The hatch on a robot's nose is smooth, 3 mm acrylic and hard to get hold of. Two magnets keep it shut. Give the fingers something to lift it by, once on each side.

The hatch curves from upright to level about a horizontal axis; its outer surface there has a radius of 138 mm. The fingers should find the grip from below, about 10 degrees up the curve from its foremost line. Allow 25 N at the fingertips, pulling out and up, many times a day.

The acrylic must not be stressed at one spot, and no edge may cut a finger. The part is in plain sight and gets a paint finish.

Two per hatch, 300 a year.

The pull has to spread over the acrylic, so I make a curved pad with a lip and glue it on. Its back is rolled to the hatch's 138 mm radius, so the glue film is even.

The pad is 50 mm wide, enough for three fingers, and covers 22 degrees of the curve, or 53 mm. That gives about 2,650 mm² of glue for 25 N. At the lower end the sheet folds outward into a lip that stands 12 mm off the hatch, so the fingertips get under it. The pad lies above the lip, where the pull's leverage presses its upper end onto the hatch. The same leverage peels at the lower end: 25 N on a 12 mm lip makes 300 N·mm, and the thin sheet hands nearly all of it to the first few millimetres of glue beside the fold. A stiff glue film would see a few N/mm² there, not the 0.01 N/mm² that the whole area suggests. So the glue must be a tough one, strong in peel and harmless to acrylic; a brittle one could crack from the fold upward.

Aluminium 5052 of 1.5 mm rolls and folds easily; the fold's inner radius is 2 mm. The blank is laser cut, and the part is tumbled before painting, which takes the sharpness off the lip. It doesn't round the lip's two free corners, which stand 12 mm off the hatch, where square ones could scratch a hand. So they have a radius of 5 mm, cut in the blank; the lip is flat for 8.5 mm, which keeps the radius clear of the fold. A moulded grip would need a tool for only 300 a year.

The part in CadQuery (millimetres):

```python
"""Hatch pad: x to the robot's left, y rearward, z up from the axis of the hatch's curve. Drawn 10 degrees lower on the curve than it is glued."""

import math
import cadquery as cq

NOSE_R = 135
HATCH_T = 3
PAD_W = 50
PAD_T = 1.5
PAD_ANGLE = 22
PAD_LIP = 12
PAD_LIP_R = 5
PAD_BEND_R = 2  # inside the bend


def on_curve(y, angle):
    """The point (y, 0) of the section, carried up around the axis of the nose."""
    a = math.radians(angle)
    return y * math.cos(a), -y * math.sin(a)


# About the axis of the nose
face = -NOSE_R - HATCH_T
back = face - PAD_T
pad = (
    cq.Workplane("YZ")
    .moveTo(face - PAD_LIP, -6)
    .lineTo(back - PAD_BEND_R, -6)
    .tangentArcPoint((face, -6 + PAD_T + PAD_BEND_R), relative=False)
    .lineTo(face, 0)
    .threePointArc(on_curve(face, PAD_ANGLE / 2), on_curve(face, PAD_ANGLE))
    .lineTo(*on_curve(back, PAD_ANGLE))
    .threePointArc(on_curve(back, PAD_ANGLE / 2), (back, 0))
    .lineTo(back, -6 + PAD_T + PAD_BEND_R)
    .tangentArcPoint((back - PAD_BEND_R, -6 + PAD_T), relative=False)
    .lineTo(face - PAD_LIP, -6 + PAD_T)
    .close()
    .extrude(PAD_W / 2, both=True)
)
pad = pad.edges("|Z").edges("<Y").fillet(PAD_LIP_R)  # the lip's free corners, where hands reach

result = pad
```
